A vacuum cup for embossed and grooved panels needs a soft face that fills the texture and keeps air out. This part is that face.

Measured from the centre of its back:
- It is glued to a silicone lip with a flat land from 23 to 31 mm in diameter. The adhesive, a silicone with primer, covers a band from 20 to 30 mm.
- Inside the lip is an open throat of 19.2 mm. The chamber's floor lies 8.7 mm behind, with a central 5 mm air hole that must stay open.

It must:
- give a round contact face 30 mm across;
- seal on relief 0.5 mm deep with 5 N hanging, when about half of the first squeeze remains;
- need no more than 30 N of push;
- resist being drawn into the throat at 60 kPa, up to 15 N of pull;
- stand work at 60 °C.

Yearly need: 20,000.

Air must not creep sideways through the ring, so the sponge is closed-cell. Neoprene takes primer and glue well.

Thickness follows from the relief. A quarter squeeze of 5 mm is 1.25 mm, and half of that leaves 0.6 mm against the 0.5 mm needed. A 3 mm ring would keep under 0.4 mm.

The 10 mm hole leaves a sealing face 10 mm wide and is 2.5 mm clear of the 5 mm air hole all round. It also leaves 4.6 mm of ring hanging over the throat, which a soft grade would let roll inwards. I therefore ask for 50 to 63 kPa at a quarter squeeze. Over the 393 mm² of glued band that is 20 to 25 N of push. Pull-off with this firmness still needs a test.

The shape is a plain flat ring, so a steel-rule die cuts hole and outline from split sheet in one stroke, which keeps them concentric. Splitting removes the skin, and the glue keys into the open cut cells.

CAD program (CadQuery, mm):

```python
"""Foam ring. Split sponge sheet: faces and edges show its cut cells, which are the material's own texture."""

import cadquery as cq

FOAM_D = 30
FOAM_HOLE_D = 10
FOAM_T = 5

result = (
    cq.Workplane("XY")
    .circle(FOAM_D / 2)
    .circle(FOAM_HOLE_D / 2)
    .extrude(FOAM_T)
)
```
